A gear motor turns a small oil valve, and the motor's encoder is the only measure of the valve's angle. Any play between the two shafts becomes an error in the wearer's knee resistance. This part joins them.

Heights are from the motor's front face:
- Motor shaft: 3 mm, ending at 3.7 mm.
- Valve stem: 2.96 mm, in line with it, from 4 mm upward.
- Both have a flat 1 mm from the axis, on the same side.
- The valve's bush begins at 7.5 mm.
- The surrounding bore is 9 mm in diameter. A 2.5 mm key hole leads in at 5.4 mm, on the side of the flats. The motor shaft's end is free to reach before the motor goes in.
- Torque: 0.03 Nm in use, 0.06 Nm at stall, reversing at every step.

Two are used in each leg, 10,000 a year.

The torque is tiny; the play is what matters. A D-shaped hole alone would need clearance to slide on, and that clearance would rock at every reversal. So the hole, 3.06 mm across, only lines up the two shafts, and an M2 set screw on each flat takes out the play. Both go in with removable thread lock, or the reversing torque would work them loose.

The sleeve is 7 mm long in a 7.5 mm space. Set 0.25 mm above the motor, it touches neither end. The screws sit at 1.85 and 5.15 mm from its lower end. The first is tightened on the bench; the second then lies at 5.4 mm, in front of the key hole.

At 8.4 mm diameter it turns with 0.3 mm to spare all round. From flat to outside is 3.2 mm, so a 3 mm screw sinks below the surface. Free-cutting brass turns quickly from bar and takes these small threads cleanly.

CAD program (build123d, mm):

```python
"""Coupling, from its lower end, which lies 0.25 mm above the motor's front face; the flats and screws are on the -X side."""

import math
from itertools import pairwise
from build123d import *

def polar(radius, degrees):
    return radius * math.cos(math.radians(degrees)), radius * math.sin(math.radians(degrees))


def leg_of(hypotenuse, side):
    return math.sqrt(hypotenuse**2 - side**2)


DRILL_POINT = 0.3  # length of a 118 degree point, in diameters
STEM_D = 3
STEM_FLAT = 1
COUPLING = (8.4, 7)
COUPLING_SCREW = (2, 3)
COUPLING_SCREW_Z = (1.85, 5.15)
COUPLING_MOUTHS = [Pos(-COUPLING[0] / 2, 0, z) * Rot(0, -90, 0) for z in COUPLING_SCREW_Z]
COUPLING_OUTSIDE = [(COUPLING[0] / 2 - 0.3, 0), (COUPLING[0] / 2, 0.3), (COUPLING[0] / 2, COUPLING[1] - 0.3), (COUPLING[0] / 2 - 0.3, COUPLING[1])]


def outline(points, plane=Plane.XZ):
    """A face through the points; a third number is the radius of an arc to that point, anticlockwise if positive."""
    edges = []
    for a, b in pairwise([*points, points[0][:2]]):
        start, end = Vector(*a[:2]), Vector(*b[:2])
        if len(b) == 3:
            chord = end - start
            bulge = math.copysign(abs(b[2]) - leg_of(b[2], chord.length / 2), b[2])
            edges.append(Edge.make_three_point_arc(start, (start + end) / 2 + chord.normalized().cross(Vector(0, 0, 1)) * bulge, end))
        else:
            edges.append(Edge.make_line(start, end))
    return plane * Face(Wire(edges))


def backward(points):
    """The same outline from its other end."""
    return [points[-1][:2], *((*a[:2], *(-r for r in b[2:])) for a, b in reversed(list(pairwise(points))))]


def half_section(outside, inside=0):
    """Half the section of a turned piece; inside is an outline, or the diameter of a plain bore."""
    if not isinstance(inside, list):
        inside = [(inside / 2, outside[0][1]), (inside / 2, outside[-1][1])]
    return outline([*outside, *backward(inside)])


def drilled(d, depth, flat=False):
    """What a drill takes out, from the origin down; depth is that of the full diameter."""
    return Solid.revolve(outline([(0, 0), (d / 2, 0), (d / 2, -depth), (0, -depth - (0 if flat else DRILL_POINT * d))]), 360, Axis.Z)


def cut(tool, *places):
    """Takes the tool out of the piece being built, at each place."""
    add([place * tool for place in places], mode=Mode.SUBTRACT)


def d_hole():
    """Corners of the coupling's hole, which fits a 3 mm shaft with a flat."""
    r, flat = STEM_D / 2 + 0.03, STEM_FLAT + 0.02
    end = 180 - math.degrees(math.acos(flat / r))
    return [polar(r, end * k / 8) for k in range(-8, 9)]


with BuildPart() as coupling:
    revolve(half_section(COUPLING_OUTSIDE), Axis.Z)
    extrude(outline(d_hole(), Plane.XY), COUPLING[1], mode=Mode.SUBTRACT)
    cut(drilled(COUPLING_SCREW[0], COUPLING[0] / 2, flat=True), *COUPLING_MOUTHS)

result = coupling.part
```
